- Turns a dial's rotation into 40 mm of cutting height on a robotic mower.
- Datum: cutter axis, and the flange that the cam stands and turns on.
- Inside it: a fixed tube of 35.3 mm radius with a 1.2 mm fillet at its foot. The motor cup reaches z +56.
- A steel pin with a 7 mm head, 31.6 to 38.1 mm from the axis, presses down with 10 N. It stays at one angle. Its centre moves from z +49.3 to +9.3. The motor's 4 mm lead leaves above it at z +60.
- Dial gear: 28 teeth, module 1, axis 28 mm away, from z +67.3 to +73.8. It turns 270°, with a detent of its own.
- Upper bearing: an 8.5 mm blind hole, mouth at z +74.3, 8.5 mm deep.
- Gear and bearing come down from above, blind, as the housing is closed. Nobody can reach in then to correct the timing.
- Screw heads stand 56 mm from the axis. 40,000 a year, silicone grease.

A full 270° goes into the ramp, because a longer ramp is a flatter one: 40 mm over 168 mm is 13°. With friction of 0.2, the 10 N cutter then takes about 0.17 N m on the ramp. The cam's foot rubs on the flange under the same load and takes 0.08 N m more, so raising the cutter takes about 0.25 N m. Acetal slides well on the steel pin, and one moulding holds ramp, gear and bearing.

The drum has a 71.4 mm bore and 3.6 mm walls. Above the ramp the wall is open, so the pin can ride up and the lead can leave at any setting. One upright remains, and it ties the drum to the roof. The roof passes 1 mm under the dial's gear.

An equal gear of 28 teeth turns the cam degree for degree. For the blind assembly, the ramp ends 1° past the lowest cut: the cam is first turned to that stop, and the cutter's weight keeps it there. The teeth are pointed over their top 1.2 mm, and the 8.1 mm journal has a tapered tip. The ends of the opening lean by 3.5°, where mould steel shuts on steel.

The part in build123d (millimetres):

```python
"""Height cam. It is built on the cutter's axis, with z counted from the lawn: the flange that it stands on lies at CAM_Z = 110.2."""

import math
from build123d import *

LEAD_IN = 0.5
TOWER_Z = 196
CUTTER_Y, CUT_HIGH, CUT_LOW = 97, 60, 20
GUIDE_Z = 107.2
GUIDE_CORNER_R = 1.2  # on both sides of the guide's flange; the cam's foot is chamfered to clear it
SHUT_OFF = 3.5  # degrees of draft round the cam's window, where steel shuts on steel
PIN_Z = 159.5
PIN_HEAD_D = 7
CAM_Z, CAM_TOP_Z, CAM_R, CAM_WALL, CAM_ROOF_R = GUIDE_Z + 3, 174, 35.7, 3.6, 31
HEIGHT_GEAR_Z, HEIGHT_GEAR_W, TOOTH_POINT = 177.5, 6.5, 1.2
CAM_ROOF_GAP = 1  # the cam's roof and rim pass this far under the dial's gear
DIAL_Y = 125
HEIGHT_TEETH = DIAL_Y - CUTTER_Y  # two equal gears of module 1
DIAL_SWEEP = 270


def rounded(points, radius=0):
    """A polygon as a face; a third number rounds that corner, else radius does."""
    corners, marks, edges = [Vector(p[0], p[1]) for p in points], [], []
    for k, p in enumerate(corners):
        r = points[k][2] if len(points[k]) > 2 else radius
        a, b = (corners[k - 1] - p).normalized(), (corners[(k + 1) % len(corners)] - p).normalized()
        half = math.radians(a.get_angle(b)) / 2
        marks.append((p + a * (r / math.tan(half)), p + (a + b).normalized() * (r / math.sin(half) - r), p + b * (r / math.tan(half))) if r else (p, p, p))
    for (start, mid, end), following in zip(marks, marks[1:] + marks[:1]):
        edges += [Edge.make_three_point_arc(start, mid, end)] if (end - start).length > 1e-9 else []
        edges.append(Edge.make_line(end, following[0]))
    return Face(Wire(edges))


def polar(radius, angle):
    return radius * math.cos(math.radians(angle)), radius * math.sin(math.radians(angle))


def lean(z0, z1, draft):
    return abs(z1 - z0) * math.tan(math.radians(draft))


def peg(d, z0, z1, draft=0):
    """A round peg or hole that has the diameter d at z0 and narrows toward z1."""
    base = Plane((0, 0, z0), x_dir=(1, 0, 0), z_dir=(0, 0, z1 - z0))
    return Solid.make_cone(d / 2, d / 2 - lean(z0, z1, draft), abs(z1 - z0), base) if draft else Solid.make_cylinder(d / 2, abs(z1 - z0), base)


def lead_in(d, mouth, way, size=LEAD_IN):
    """The chamfer of a hole's mouth; way: up or down into the hole."""
    return peg(d + 2 * size, mouth, mouth + way * (size + 0.1), 45)


def section(points):
    """A half section (radius, z) to revolve."""
    return Plane.XZ * rounded(points)


def toothed(module, teeth, shift=0, backlash=0.1, tip=1, root=1.25):
    """An involute spur gear, 20 degrees, with a tooth on +x. With tip and root swapped and negative backlash it is the inside of a ring gear."""
    pitch, pressure = module * teeth / 2, math.radians(20)
    base, top, foot = pitch * math.cos(pressure), pitch + module * (tip + shift), pitch - module * (root - shift)
    involute = lambda r: math.tan(a := math.acos(min(base / r, 1))) - a
    half = lambda r: math.degrees((module * (math.pi / 2 + 2 * shift * math.tan(pressure)) - backlash) / (2 * pitch) + involute(pitch) - involute(r))
    start, edges = max(base, foot), []
    for k in range(teeth):
        at = lambda r, side, k=k: polar(r, 360 * k / teeth + side * half(r))
        for side in (-1, 1):
            edges.append(Edge.make_three_point_arc(*(at(r, side) for r in (start, 0.6 * start + 0.4 * top, top))))
            edges += [Edge.make_line(at(foot, side), at(start, side))] if start > foot else []
        edges += [Edge.make_line(at(top, -1), at(top, 1)), Edge.make_line(at(foot, 1), at(foot, -1, k + 1))]
    return Face(Wire(edges))


def prism(face, z0, z1):
    return Solid.extrude(Pos(0, 0, z0) * face, (0, 0, z1 - z0))


CUT_TRAVEL = CUT_HIGH - CUT_LOW


def height_teeth(back, point):
    """The teeth are pointed toward the mating gear, which slides into mesh as the chassis is closed."""
    full, neck = toothed(1, HEIGHT_TEETH, 0, 0.2), point + math.copysign(TOOTH_POINT, back - point)
    ends = [Pos(0, 0, z) * face.outer_wire() for z, face in ((neck, full), (point, toothed(1, HEIGHT_TEETH, 0, 1.2, 0.3)))]
    return [prism(full, back, neck), Solid.make_loft(ends, ruled=True)]


RAMP_OVER = math.degrees(math.asin(PIN_HEAD_D / 2 / CAM_R)) + 1


def cam_window():
    """The room over the ramp; its ends and its inner side lean. The ramp ends 1 degree past the lowest cut.
    Once the cam is turned there, the cutter's weight holds it, in time with the dial at its own lowest stop."""
    fall, height = CUT_TRAVEL / DIAL_SWEEP, 80
    contact = PIN_Z - PIN_HEAD_D / 2 / math.cos(math.atan(math.degrees(fall) / CAM_R))
    inner, outer = CAM_R - 0.8, CAM_R + CAM_WALL + 2.4
    gap = section([(inner, 0), (outer, 0), (outer, height), (inner - lean(0, height, SHUT_OFF), height)])
    turns = [(-RAMP_OVER + (DIAL_SWEEP + 2 * RAMP_OVER) * k / 24, SHUT_OFF * (1 - k / 12)) for k in range(25)]  # where each section stands, and its draft
    return Solid.make_loft([(Rot(0, 0, 90 + a) * Pos(0, 0, contact - a * fall) * Rot(draft, 0, 0) * gap).outer_wire() for a, draft in turns])


roof, top, clear = HEIGHT_GEAR_Z - CAM_ROOF_GAP, HEIGHT_GEAR_Z + HEIGHT_GEAR_W, RAMP_OVER + 8
with BuildPart() as cam:
    add(peg(2 * (CAM_R + CAM_WALL), CAM_Z, roof, 0.55).cut(peg(2 * CAM_R, CAM_Z, roof + 1, 0.55)))
    add([cam_window(), lead_in(2 * CAM_R, CAM_Z, 1, GUIDE_CORNER_R)], mode=Mode.SUBTRACT)
    add(peg(2 * CAM_ROOF_R, CAM_TOP_Z, roof))
    bridge = section([(CAM_ROOF_R - 1, CAM_TOP_Z), (CAM_R + 1, CAM_TOP_Z), (CAM_R + 1, roof), (CAM_ROOF_R - 1, roof)])
    add(Rot(0, 0, 90 + DIAL_SWEEP + clear) * Solid.revolve(bridge, 360 - DIAL_SWEEP - 2 * clear, Axis.Z))
    add(height_teeth(roof, top))
    revolve(section([(5.7, roof + 1.5), (10.6, roof + 1.5), (10.8, top), (5.5, top)]), Axis.Z, mode=Mode.SUBTRACT)
    add([peg(8.1, top, TOWER_Z - 5, 0.6), peg(7.9, TOWER_Z - 5, TOWER_Z - 4, 35)])
    add(peg(5, TOWER_Z - 4, roof - 0.5, 1), mode=Mode.SUBTRACT)

result = cam.part
```
